- One of two flat cheeks of a flying robot's drive frame. The frame holds a linear actuator of 0.6 N; mass is critical.
- Datum: front edge on the actuator's axis; x runs back, z up. All is symmetrical about the axis.
- The actuator, 5.8 mm in diameter, enters sideways. The cheek locates its 6.92 mm high base plate, which rests on a back wall at x 7.35 to 7.51. That wall's edge is 6.85 high.
- The live end reaches x 1.53: keep 0.6 mm of air in front.
- Sheets of 0.16 mm with 1.0 mm tabs meet the cheek at z ±3.9 (x 2.0, 4.2, 6.4) and at x 0.5 (z 0, ±2.6).
- Ribs, 0.16 thick: x 3.05 and 5.35, z 3.98 to 4.5.
- Shelves, 0.16 thick: z ±1.7, from the front to x 0.42.
- Hub sheets, 0.3 thick: z ±2.45, from behind to x 7.99.
- 80 a year, dry indoor use.

A window, slots and notches in one plane call for a flat part cut in one setting, so I laser it from 0.16 mm carbon sheet.

The window is 6.66 × 7.0 mm. It passes the actuator, leaves the base plate 0.04 mm at top and bottom, and takes the back wall at its rear end. Its front edge at x 0.85 leaves 0.68 mm of air to the live end.

Slots are 0.24 mm wide for 0.16 mm sheet, and 1.15 mm long because the beam leaves their ends round. Ribs, shelves and hub sheets get open notches, since they arrive after the frame is closed.

The outline rises from 4.0 to 4.5 mm at the ribs, where the notches cut deepest. There 0.405 mm remains above the window. Over the frame's four rails the mean stress is 0.6 / (4 × 0.405 × 0.16) = 2.3 MPa. The back edge is hollowed to x 8.0 between the hub notches.

CAD program (CadQuery, mm):

```python
"""Side plate. The origin is the brief's datum, but x runs forward, so the plate lies at negative x; y is the brief's z, and the thickness lies along z."""

import cadquery as cq

SHEET = 0.16  # airframe
HEAVY = 0.3  # hub sheets
PLAY = 0.08  # of a sheet in its slot, filled with glue: more than the laser's 0.05 and the sheet's 0.02 together
TAB = 1.0
RELIEF = 0.075  # the beam leaves the ends of slots and notches round
SLOT = TAB + 2 * RELIEF
LENGTH, CORNER_Z, CROWN_Z = 7.95, 4.0, 4.5
HORN_X, HOLLOW_X = -8.4, -8.0  # tips and middle of the hollow back edge
WINDOW_X, WINDOW_Z = -0.85, 3.5
SEAT_X = -7.35  # face of the back plate
LADDER_Z, LADDER_TABS = 3.9, (-2.0, -4.2, -6.4)
RIBS_X = (-3.05, -5.35)
RIB_HEIGHT = CROWN_Z - LADDER_Z - SHEET / 2
FRONT_PLATE_X, FRONT_TABS = -0.5, (-2.6, 0, 2.6)
FACE_X = FRONT_PLATE_X + SHEET / 2  # front face of the front sheet, where the shelves stop
SHELF_Z = 1.7
JOINER_Z = 2.45

notch = (HEAVY + PLAY) / 2
half = [(0, CORNER_Z), *((x, CROWN_Z) for x in RIBS_X), (-LENGTH, CORNER_Z), (HORN_X, JOINER_Z + notch),
        (-LENGTH, JOINER_Z + notch), (-LENGTH, JOINER_Z - notch), (HORN_X, JOINER_Z - notch)]

plate = (
    cq.Workplane("XY")
    .polyline(half)
    .threePointArc((HOLLOW_X, 0), (HORN_X, notch - JOINER_Z))
    .polyline([(x, -y) for x, y in reversed(half)])
    .close()
    .extrude(SHEET)
    .pushPoints([((WINDOW_X + SEAT_X - SHEET) / 2, 0)])
    .rect(WINDOW_X - SEAT_X + SHEET, 2 * WINDOW_Z)
    .cutThruAll()
    .pushPoints([(x, way * LADDER_Z) for x in LADDER_TABS for way in (1, -1)])
    .rect(SLOT, SHEET + PLAY)
    .cutThruAll()
    .pushPoints([(FRONT_PLATE_X, z) for z in FRONT_TABS])
    .rect(SHEET + PLAY, SLOT)
    .cutThruAll()
    .pushPoints([(x, way * CROWN_Z) for x in RIBS_X for way in (1, -1)])
    .rect(SHEET + PLAY, 2 * (RIB_HEIGHT + RELIEF))
    .cutThruAll()
    .pushPoints([(0, SHELF_Z), (0, -SHELF_Z)])
    .rect(2 * (RELIEF - FACE_X), SHEET + PLAY)
    .cutThruAll()
)

result = plate
```
